Three drone arms, 9 mm wide, are clamped from above by this plate, which also carries the electronics and a tether hoop. With the hub centre as datum, x right and y rearward, the arms run from (0, -13) at 25° forward of the cross axis on both sides, and from (0, 1) straight back. M3 screws pass through each at 25 and 60 mm, and a rotor pair lifts it with 12 N at 145 mm.

A circuit board stands on M3 spacers at (±18, -14) and (±14, 24). The hoop, 8 mm thick, grips the plate's side edges at x = ±37, y = -1 and pulls up with 25 N in all; 13.5 mm is free below the plate's top face there. Screw heads of 5.6 mm lie beneath at (±10, 7) and (±10, -13) and must be held from above. Two signal leads come up at y = -29.5. Yearly need: 30.

An arm lifted at its tip pushes up near its outer screw with 12 x 120 / 35 = 41 N. The plate therefore reaches out over each arm in a tongue 12 mm wide that ends 5 mm beyond that screw. It is 4 mm PETG, printed on its top face.

That leaves the underside free for two bosses at the side edges, 8.5 x 9 mm and 6.5 mm deep. The hoop can hook beneath them, which backs up its screws against the tether's 25 N. Each boss also gives depth for an insert, in a bore 8 mm deep.

Four 6.5 mm holes let a driver reach the screw heads below while their nuts are turned. A 16 x 8 mm rounded slot passes the leads, and plain 3.4 mm holes take the arm and spacer screws.

CAD program (CadQuery, mm):

```python
"""Top plate."""

import math
import cadquery as cq

SIDES = (1, -1)
M3_CLEAR = 3.4
INSERT_D, INSERT_LENGTH = 4.0, 4.0
SWEEP = 25
FRONT_ROOT_Y, REAR_ROOT_Y = -13.0, 1.0
INNER_BOLT_R = 25.0
OUTER_BOLT_R = 60.0
STRUT_DEPTH = 9.5
PLATE = 4.0
ARM_BOTTOM = 106.0
ARM_TOP = ARM_BOTTOM + STRUT_DEPTH
HUB_FRONT, HUB_WAIST, HUB_SHOULDER_Y, HUB_NECK_Y = -38.0, 37.0, 6.0, 45.0
TOP_TIP_R, TOP_TIP_HALF = 65.0, 6.0
SLOT_Y, SLOT_SIZE = -29.5, (16.0, 8.0)  # way for the signal leads
DRIVER_HOLE = 6.5  # over each stack screw, to hold it while its nut is turned
HOOP_Y = -1.0
HOOP_THICK = 8.0
HOOP_SCREW_X, HOOP_BOSS_Z, HOOP_BOSS_X = 33.0, 109.0, 28.5
ESC_Y = -3.0
ESC_HOLES = 20.0
SPACERS = [(s * x, y) for x, y in ((18.0, -14.0), (14.0, 24.0)) for s in SIDES]
ARMS = {
    "left": cq.Location((0, FRONT_ROOT_Y, 0), (0, 0, 1), 180 + SWEEP),
    "right": cq.Location((0, FRONT_ROOT_Y, 0), (0, 0, 1), -SWEEP),
    "rear": cq.Location((0, REAR_ROOT_Y, 0), (0, 0, 1), 90),
}


def sin(degrees):
    return math.sin(math.radians(degrees))


def cos(degrees):
    return math.cos(math.radians(degrees))


def spot(place, x, y):
    """Where a point of a placed piece lies."""
    return (place * cq.Location((x, y, 0))).toTuple()[0][:2]


ARM_BOLTS = [spot(arm, r, 0) for arm in ARMS.values() for r in (INNER_BOLT_R, OUTER_BOLT_R)]
ESC_SCREWS = [(i * ESC_HOLES / 2, ESC_Y + j * ESC_HOLES / 2) for i in SIDES for j in SIDES]


def outline(corners):
    """A polygon through (x, y, corner radius), anticlockwise."""
    points = [(x, y) for x, y, _ in corners]
    sketch = cq.Sketch().polygon(points + points[:1])
    for x, y, radius in corners:
        sketch = sketch.reset().vertices(cq.selectors.NearestToPointSelector((x, y, 0))).fillet(radius)
    return sketch.reset()


def both_sides(half):
    """The corners of a right half, followed by their mirror images."""
    return half + [(-x, *rest) for x, *rest in reversed(half) if x]


def hub_outline(tip_r, tip_half, waist_radius):
    """The three-pointed plan of a hub plate."""
    def flank(r, side):
        return spot(ARMS["right"], r, side * tip_half)
    front_r = (FRONT_ROOT_Y - HUB_FRONT - tip_half * cos(SWEEP)) / sin(SWEEP)
    waist_r = (HUB_WAIST - tip_half * sin(SWEEP)) / cos(SWEEP)
    return outline(both_sides([
        (*flank(front_r, -1), 55),
        (*flank(tip_r, -1), 3),
        (*flank(tip_r, 1), 3),
        (*flank(waist_r, 1), waist_radius),
        (HUB_WAIST, HUB_SHOULDER_Y, 4),
        (tip_half, HUB_NECK_Y, 40),
        (tip_half, REAR_ROOT_Y + tip_r, 3),
    ]))


plate = (
    cq.Workplane("XY")
    .placeSketch(hub_outline(TOP_TIP_R, TOP_TIP_HALF, 31))
    .extrude(PLATE)
    .faces(">Z").edges().chamfer(0.5)
)

# bosses that the hoop's ends hook round
boss_height = ARM_TOP - HOOP_BOSS_Z
bosses = (
    cq.Workplane("XY", origin=(0, 0, -boss_height))
    .pushPoints([(s * (HUB_WAIST + HOOP_BOSS_X) / 2, HOOP_Y) for s in SIDES])
    .box(HUB_WAIST - HOOP_BOSS_X, HOOP_THICK + 1, boss_height, centered=(True, True, False))
)

slot = (
    cq.Workplane("XY", origin=(0, SLOT_Y, 0))
    .box(*SLOT_SIZE, PLATE, centered=(True, True, False))
    .edges("|Z").fillet(3)
)

result = (
    plate.union(bosses)
    .cut(slot)
    .copyWorkplane(cq.Workplane("XY", origin=(0, 0, PLATE)))
    .pushPoints([(s * HOOP_SCREW_X, HOOP_Y) for s in SIDES])
    .cskHole(INSERT_D, INSERT_D + 0.6, 90, depth=2 * INSERT_LENGTH)
    .pushPoints(ARM_BOLTS + SPACERS)
    .cskHole(M3_CLEAR, M3_CLEAR + 0.6, 90)
    .pushPoints(ESC_SCREWS)
    .hole(DRIVER_HOLE)
)
```
